To measure each cell's voltage, a battery row needs a small conductor from every aluminium cell link to a circuit board beside it.

Distances are measured from the centre of the board's solder pad, towards the link:
- board edge at 3 mm, link edge at 12.5 mm; both top faces are level;
- the link can be welded on from its edge inward; the pad is 4 mm wide;
- a notch 10 mm wide lets the conductor through the wall between them;
- free height above both faces: 4.4 mm.

The cells swell with age, so the link may shift by a few tenths of a millimetre against the board, along the row and so across the conductor. Neither joint should be strained by it. Current is 0.1 A at most, when cells are balanced. The board end is soldered, the link end laser welded. Needed: 6.8 million a year.

The two ends want different surfaces: bare aluminium for the weld, and something that takes solder for the board. I stamp the tab from 1050 aluminium strip and nickel plate only the solder end.

It is 20 mm long, 3 mm wide and 0.3 mm thick. At 0.1 A the load is 0.11 A/mm², so handling and flexibility set the size, not current. It starts 2 mm behind the pad's centre and reaches 5.5 mm over the link, enough for a weld.

Between board and link an arch 8 mm wide and 3 mm high makes the thin strip soft lengthwise. But the link shifts sideways, which bends the strip on edge, where it is a hundred times as stiff as flat. It yields within those few tenths of a millimetre, and loads the joints with up to 13 N (2 × 71 N mm over the arch's 10.6 mm of strip, at 105 MPa). So the tab as drawn does not keep strain off the joints. The arch must be narrowed to 1 mm from foot to foot: it then yields at a ninth of that force, 1.5 N, and 0.1 A loads it with 0.33 A/mm². Its life under sideways movement is to be tested. The crest stands about 3 mm above the faces, under the 4.4 mm limit. A 1.5 mm hole over the pad lets solder rise and shows that it has wetted the joint.

CAD program (OpenSCAD, mm):

```openscad
// Sense tab. From a pad of the sense board to a link, with an arch that lets the cell move; nickel plated at the pierced end, so that it takes solder.
// x = 0 is the middle of the arch, and x runs towards the link: the pad's centre lies at x = -8. z = 0 is the top face of board and link.

$fn = 96;

SENSE_TAB_W = 3;
SENSE_TAB_L = 20;
SENSE_TAB_T = 0.3;
SENSE_TAB_HOLE = 1.5;
SENSE_PAD_W = 4;
SENSE_ARCH_W = 8;
SENSE_ARCH_H = 3;

eps = 0.01;
half = SENSE_TAB_L / 2;

function arc(centre, radius, from, to, steps = 24) =
    [for (i = [0 : steps])
        let (a = from + (to - from) * i / steps)
        centre + radius * [cos(a), sin(a)]];

function reversed(points) = [for (i = [len(points) - 1 : -1 : 0]) points[i]];

module pads(w, h, r) {
    offset(r = r) square([w - 2 * r, h - 2 * r], center = true);
}

// The section of a sheet of thickness t, bent with inner radius r into an arch.
module folded(t, r, start, end, span, rise) {
    slope = atan2(rise, span / 2);
    foot = span / 2 + (r + t) * tan(slope / 2);
    crown = rise - r / cos(slope);

    // The line at height d above the lower face of the sheet.
    function face(d) = concat(
        [[start, d]],
        arc([-foot, r + t], r + t - d, -90, -90 + slope),
        arc([0, crown], r + d, 90 + slope, 90 - slope),
        arc([foot, r + t], r + t - d, -90 - slope, -90),
        [[end, d]]
    );

    polygon(concat(face(0), reversed(face(t))));
}

// A strip along x with an arch across it at x = 0.
module arched_strip(t, width, start, end, span, rise) {
    intersection() {
        rotate([90, 0, 0])
            linear_extrude(width + 2 * eps, center = true)
                folded(t, max(t, 1), start - eps, end + eps, span, rise);
        translate([(start + end) / 2, 0, -eps])
            linear_extrude(rise + t + 2 * eps)
                pads(end - start, width, width / 8);
    }
}

difference() {
    arched_strip(SENSE_TAB_T, SENSE_TAB_W, -half, half, SENSE_ARCH_W, SENSE_ARCH_H);
    translate([SENSE_PAD_W / 2 - half, 0, -eps])
        cylinder(d = SENSE_TAB_HOLE, h = SENSE_TAB_T + 2 * eps);
}
```
